This is the front end wall of a screw feeder's hopper; it also carries that end. Heights are from the bench; x is from the middle.

- The hopper's sheets end on its rear face. Inside, they are 160 mm wide from 294 down to 249 mm, slope in at 40° to a slot 8.4 mm wide at 185 mm, and end at 150 mm.
- The chassis's top is at 32.9 mm. Its M4 threads lie at x ±28, 13 mm behind the wall's rear face.
- A vibrating rail, 8 mm wide and 222 to 240 mm high, passes through without touching. M3 screws hang in it, heads 5.3 to 5.6 mm across and 2.4 mm high. Lying screws must stay inside.
- A brush motor sits in front: shaft at 258 mm, boss 12 mm, M3 threads 3 mm deep at x ±13.4, heights 257.3 and 272.8 mm.
- A blade guide behind has M4 threads at x 0, heights 60 and 135 mm.
- At most 2 litres of screws, half of it steel, weigh up to 80 N.
- 600 a year.

Wall, leg and foot are one piece of sheet with a single bend. The leg is 80 mm wide, and its foot turns back under the hopper to the chassis's threads, so it takes no room in front.

The window for the rail also sorts. It is 9 mm wide, which leaves the vibrating rail 0.5 mm on each side, and its top is 3 mm above the rail. A hanging screw's 2.4 mm head passes; a screw on its side is at least 5.3 mm high and stays in.

Above the leg the wall widens along the hopper's slope to 168 mm. It stands out past the outer faces of the hopper's sheets, which gives the weld a corner to lie in.

The load is small, about 40 N on each end wall. The sheet is 1.9 mm thick, so a 4 mm screw still enters the motor's threads by 2.1 mm.

Screws rub on the wall all day and would wear off paint. It is therefore stainless, laser-cut, folded, and passivated after welding.

CAD program (OpenSCAD, mm):

```openscad
// Hopper front.

$fn = 96;
eps = 0.01;

PANEL = 1.52;
SHEET = 1.9;
THIN_PLATE = 6.35;
CLEARANCE_3 = 3.4;
CLEARANCE_4 = 4.5;

GEARMOTOR_OFF = 7;
GEARMOTOR_BOSS = 12;
GEARMOTOR_HOLES = [for (a = [30, 150, 210, 330]) [15.5 * cos(a), 15.5 * sin(a) - GEARMOTOR_OFF]];
CASE_Z = 25;
CHASSIS_Z = CASE_Z + PANEL + THIN_PLATE;
TRACK_Z = 240;
FEED_RAIL_W = 8;
FEED_RAIL_H = 18;
HOPPER_Y = 160;
HOPPER_HALF = 80;
HOPPER_Z = [150, 185, 294];
HOPPER_SLOPE = 40;
HOPPER_SLOT = 4.2;
HOPPER_LEG = 40;
BRUSH_Z = 258;
KEEPER_GAP = 3;

// The height at which the hopper's slope meets its wall.
hopper_shoulder = HOPPER_Z[1] + (HOPPER_HALF - HOPPER_SLOT) * tan(HOPPER_SLOPE);

function xy(c) = [c[0], c[1]];
function unit(v) = v / norm(v);

// The points of an arc of radius r that rounds corner b between a and c.
function arc(a, b, c, r) =
    let (
        u = unit(a - b),
        w = unit(c - b),
        half = acos(u * w) / 2,
        centre = b + unit(u + w) * r / sin(half),
        from = b + u * r / tan(half) - centre,
        start = atan2(from[1], from[0]),
        turn = u[1] * w[0] - u[0] * w[1] > 0 ? 1 : -1,
        sweep = turn * (180 - 2 * half),
        n = ceil($fn * abs(sweep) / 360)
    )
    [for (i = [0:n]) centre + r * [cos(start + sweep * i / n), sin(start + sweep * i / n)]];

// A polygon through corners [u, v] or [u, v, radius].
module outline(corners) {
    n = len(corners);
    polygon([
        for (i = [0:n - 1])
            let (c = corners[i])
            each len(c) == 3
                ? arc(xy(corners[(i + n - 1) % n]), xy(c), xy(corners[(i + 1) % n]), c[2])
                : [c]
    ]);
}

// An outline that is symmetric about u = 0, from its right half.
function both_halves(corners) = concat(
    corners,
    [for (i = [len(corners) - 1:-1:0])
        let (c = corners[i])
        len(c) == 3 ? [-c[0], c[1], c[2]] : [-c[0], c[1]]]
);

// An end wall on a leg, whose foot is folded under the hopper.
module hopper_end() {
    wide = HOPPER_HALF + 4;
    outside = HOPPER_Y - SHEET;
    foot = HOPPER_Y + 22;
    floor_z = CHASSIS_Z;

    translate([-HOPPER_LEG, 0, 0])
        rotate([90, 0, 90])
            linear_extrude(2 * HOPPER_LEG)
                outline([
                    [outside, HOPPER_Z[0] + eps],
                    [outside, floor_z, 2 * SHEET],
                    [foot, floor_z],
                    [foot, floor_z + SHEET],
                    [HOPPER_Y, floor_z + SHEET, SHEET],
                    [HOPPER_Y, HOPPER_Z[0] + eps]
                ]);

    translate([0, HOPPER_Y, 0])
        rotate([90, 0, 0])
            linear_extrude(SHEET)
                outline(both_halves([
                    [HOPPER_LEG, HOPPER_Z[0]],
                    [HOPPER_LEG, HOPPER_Z[1] + 20, 5],
                    [wide, hopper_shoulder - 5, 5],
                    [wide, HOPPER_Z[2], 2]
                ]));
}

// A hole through the wall.
module drill(x, z, d) {
    translate([x, HOPPER_Y + eps, z])
        rotate([90, 0, 0])
            cylinder(d = d, h = SHEET + 2 * eps);
}

difference() {
    hopper_end();

    // screws of the foot
    for (x = [-28, 28])
        translate([x, HOPPER_Y + 13, CHASSIS_Z - eps])
            cylinder(d = CLEARANCE_4, h = SHEET + 2 * eps);

    // only a hanging screw passes
    translate([-FEED_RAIL_W / 2 - 0.5, HOPPER_Y - SHEET - eps, TRACK_Z - FEED_RAIL_H - 0.5])
        cube([FEED_RAIL_W + 1, SHEET + 2 * eps, FEED_RAIL_H + 0.5 + KEEPER_GAP]);

    // brush motor
    drill(0, BRUSH_Z, GEARMOTOR_BOSS + 0.2);
    for (p = GEARMOTOR_HOLES)
        drill(p[0], BRUSH_Z - p[1], CLEARANCE_3);

    // front guide
    for (z = [60, 135])
        drill(0, z, CLEARANCE_4);
}
```
